Inside each of the two joint drives of a powered prosthetic leg, a 30 mm brushless motor must be held in line with a ball screw, and this part carries it by its front face. The motor has a 10 mm pilot 1.5 mm high and three M3 threads 4.5 mm deep on a 19 mm circle. The can round it has an M34×1 thread, 33 mm at its crests, that ends at a ledge with a 31.6 mm bore; a bearing housing with a 30 mm bore screws in and presses the part against that ledge. An 18 mm coupling turns 10 mm beyond the housing's end face, the motor reacts with up to 0.51 Nm, the screw's pull goes from the housing to the can by their thread, its push of up to 1.44 kN also through the part's clamped rim, and 10 are needed a year.

Apart from the clamping, the motor's weight and 0.51 Nm, only the screw's push reaches this piece, at its rim. If the rim took all 1.44 kN, it would press on the 61 mm² of ledge under it with 24 MPa, and 7075-T6 yields at about 500 MPa, so alignment decides its shape. I turn it from 7075-T6 bar, with its locating diameters concentric.

The disc is 32.8 mm across and 3 mm thick. That passes the can's 33 mm thread crests and still rests on the ledge, where the housing clamps it. A spigot 1.5 mm long and 29.95 mm across enters the housing's 30 mm bore, and the 10 mm centre hole takes the motor's pilot. The motor is therefore centred on the housing, which also holds the screw's bearings, and not on the can's thread.

Three 3.4 mm holes on the 19 mm circle are countersunk from the spigot's side, so no head stands out towards the coupling. M3 × 8 screws pass 4.5 mm of plate and enter the motor by 3.5 mm, short of the bottom of its threads.

The model, in build123d:

```python
"""Motor plate."""

import math
from collections import namedtuple
from build123d import *

Drilling = namedtuple("Drilling", "at along d depth kind blind head pitch", defaults=("plain", False, None, None))
COARSE = {2: 0.4, 2.5: 0.45, 3: 0.5, 4: 0.7, 5: 0.8, 6: 1}
UP = (0, 0, 1)


def swung(x, z, degrees):
    """A point, turned anticlockwise about the origin; here it places the screws round the plate's axis."""
    c, s = math.cos(math.radians(degrees)), math.sin(math.radians(degrees))
    return x * c - z * s, x * s + z * c


EDGE = 0.5
RUN = 0.05
FINE = 1
CAN_THREAD = 34
MOTOR_PILOT = 10
MOTOR_SCREWS = [swung(9.5, 0, a) for a in (90, 210, 330)]
PLATE = 3
SPIGOT = 1.5
CHAMBER_D = 30
PLATE_HOLES = [Drilling((x, y, -PLATE - SPIGOT), UP, 3.4, PLATE + SPIGOT, head=(6.7, 0)) for x, y in MOTOR_SCREWS]


def half_section(outside, inside=()):
    """The section of a turned piece from its (diameter, z) steps, both listed from the top down."""
    inside = inside or [(0, outside[0][1]), (0, outside[-1][1])]
    return Face(Wire.make_polygon([(d / 2, 0, z) for d, z in [*outside, *inside[::-1]]]))


def shaft(d, top, end, edge=EDGE):
    """Steps of a plain diameter with a chamfer at each end; a negative edge gives a bore's."""
    return [(d - 2 * edge, top), (d, top - abs(edge)), (d, end + abs(edge)), (d - 2 * edge, end)]


def pitch_of(hole):
    return hole.pitch or COARSE[hole.d]


def run_out(hole):
    """How far the drill goes past the thread."""
    return pitch_of(hole) * {"flat": 1.5, True: 3, False: 3.6}[hole.blind]


def drill_point(d):
    return d / 2 / math.tan(math.radians(59))


def drill(holes):
    """Cuts holes in the piece being built. Threads are plain, at their major diameter."""
    cutters = []
    for hole in holes:
        steps = [(hole.d, 0), (hole.d, -hole.depth)]
        if hole.head:
            d, deep = hole.head
            steps[:1] = [(d, 0), (d, -deep), (hole.d, -deep)] if deep else [(d, 0), (hole.d, (hole.d - d) / 2)]
        axis = [(0, 0), (0, -hole.depth)]
        if hole.blind and hole.kind == "tap":
            core, floor = hole.d - pitch_of(hole), -hole.depth - run_out(hole)
            steps += [(core, -hole.depth), (core, floor)]
            axis[1] = (0, floor if hole.blind == "flat" else floor - drill_point(core))
        elif hole.blind and hole.kind == "plain":
            axis[1] = (0, -hole.depth - drill_point(hole.d))
        cutters.append(Plane(hole.at, z_dir=-Vector(hole.along)) * Solid.revolve(half_section(steps, axis), 360, Axis.Z))
    add(cutters, mode=Mode.SUBTRACT)


def turned(outside, inside=(), holes=()):
    with BuildPart() as piece:
        revolve(half_section(outside, inside), Axis.Z)
        if holes:
            drill(holes)
    return piece.part


PLATE_D = CAN_THREAD - FINE - 0.2
PLATE_STEPS = ([(PLATE_D, 0), (PLATE_D, -PLATE), (CHAMBER_D - RUN, -PLATE), (CHAMBER_D - RUN, 0.3 - PLATE - SPIGOT), (CHAMBER_D - 0.6, -PLATE - SPIGOT)], shaft(MOTOR_PILOT, 0, -PLATE - SPIGOT, -0.3))

result = turned(*PLATE_STEPS, PLATE_HOLES)
```
